- Job: connects one end of a household cell to a lead or a circuit board. One piece serves both battery bays of a toy and its remote.
- Datum: the middle of the contact's face, on the cell's axis; -y points to the bay's floor.
- Seat: an ABS groove 8.0 mm wide and 0.45 deep, open at +y and closed at y = -4.5. Above that depth its sides slant inward at 45 degrees, as lips over the plate's edges, to a mouth about 7 mm wide toward the cell. The contact must stay in it when cells are changed.
- Way out: a slot 2.0 x 1.2 mm through the floor.
- Solder side: in one bay the floor's far face is at y = -8.85. In the other, the far side of a board with a 1.8 mm hole is at y = -8.75.
- Some pieces carry a soldered coil spring of 5.5 mm outside diameter.
- Current: under 1 A. Damp hands and stored cells must not rust it.
- 400,000 a year.

A flat plate does the whole job: the groove holds it, and the spring is a separate part. It is therefore blanked from 0.4 mm DC01 strip in one stroke, with no bending. Nickel plating keeps off rust and takes solder.

The plate is 7.7 mm wide and 9 high, so it slides freely into the 8.0 mm groove. Near its middle each edge rises to a barb, 8.3 mm over the two. The barbs have a long ramp in the direction of insertion and a steep back, and bite 0.15 mm into the ABS on each side when the plate is pulled.

A tail 1.4 mm wide and 6.3 long reaches to y = -10.8. It stands about 2 mm out of either the floor or the board, enough to solder. Its diagonal, under 1.5 mm, passes the 1.8 mm hole. Outer corners are rounded by 0.5 mm.

The part in CadQuery (millimetres):

```python
"""Single contact."""

import cadquery as cq

CONTACT_T = 0.4
CONTACT_W = 8
CONTACT_H = 9
CONTACT_TAIL = 1.4
CONTACT_TAIL_L = 6.3
CONTACT_R = 0.5
BARB, BARB_R = 0.15, 0.15  # how far it bites into the seat


def contact_corners(width, tail):
    """Corners and radii of a flat contact with a barb on each edge, the bay's floor toward -y; if tail is true, it has a solder tail."""
    edge, y = width / 2 - BARB, CONTACT_H / 2
    half = [(CONTACT_TAIL / 2, -y - CONTACT_TAIL_L, CONTACT_R), (CONTACT_TAIL / 2, -y, BARB_R)] if tail else []
    half += [(edge, -y, CONTACT_R), (edge, -0.5, BARB_R), (width / 2 + BARB, 1.5, BARB_R), (edge, 1.9, BARB_R), (edge, y, CONTACT_R)]
    return [*half, *((-x, y, radius) for x, y, radius in reversed(half))]


width = CONTACT_W
tail = True

corners = contact_corners(width, tail)
plate = cq.Workplane("XY").polyline([corner[:2] for corner in corners]).close().extrude(CONTACT_T)
for x, y, radius in corners:
    plate = plate.edges(cq.selectors.NearestToPointSelector((x, y, CONTACT_T / 2))).fillet(radius)

result = plate
```
